- Pushes a dial indicator's turning scale forward, so that it has no rattle and turns with a light, even drag.
- Sits between a fixed aluminium dial and the underside of the scale ring, which are 0.4 mm apart.
- The dial lies in a 35 mm recess whose wall rises 0.2 mm above it and has to keep this part centred.
- The scale ring has a 22 mm opening; this part must not be seen through it.
- Force wanted at that gap: 3 to 4.5 N, spread round the ring.
- The user turns the scale by hand, a few times a day, through any angle; the painted faces should not be scored.
- Dry and dusty, 10 to 40 °C. Yearly need: 20,000.

A gap of 0.4 mm leaves no height for a coil spring, so a flat ring with waves does the work. Phosphor bronze is springy and kind to the painted faces. The ring is blanked, formed between two dies, and shaved on its rim. It is then tumbled, because the burr that blanking leaves on the inner edge would score the paint.

The outside is 34.8 mm when free, 0.1 mm clear of the recess all round. In the gap the waves flatten and the ring grows to about 34.9 mm, which still leaves 0.05 mm all round. The inside is 31.8 mm, far outside the scale's opening. Six waves spread the push over six places on each side.

The sheet is 0.15 mm thick and the free height 0.8 mm, so the gap squeezes it by 0.4 mm. With a 1.5 mm wide ring of 33.3 mm mean diameter, the force is 110,000 × 1.5 × 0.15³ × 6⁴ × 0.4/(2.4 × 33.3³) × 34.8/31.8 = 3.6 N. The bending stress is then about 230 MPa, which the bronze bears.

The part in CadQuery (millimetres):

```python
"""Wave washer."""

from math import cos, radians, sin
import cadquery as cq


def polar(r, angle, centre=(0, 0)):
    return centre[0] + r * cos(radians(angle)), centre[1] + r * sin(radians(angle))


WAVE_D, WAVE_BORE, WAVE_T, WAVE_FREE, WAVES = 34.8, 31.8, 0.15, 0.8, 6  # 3.6 N when squeezed by 0.4


def waved(inner, outer):
    """The wave washer's underside, between two diameters."""
    rise, angles = (WAVE_FREE - WAVE_T) / 2, range(0, 360, 5)
    rims = [
        cq.Edge.makeSpline(
            [cq.Vector(*polar(d / 2, a), rise * (1 + cos(radians(WAVES * a)))) for a in angles],
            periodic=True,
        )
        for d in (inner, outer)
    ]
    return cq.Face.makeRuledSurface(*rims)


washer = cq.Solid.extrudeLinear(waved(WAVE_BORE, WAVE_D), cq.Vector(0, 0, WAVE_T))

result = cq.Workplane(obj=washer)
```
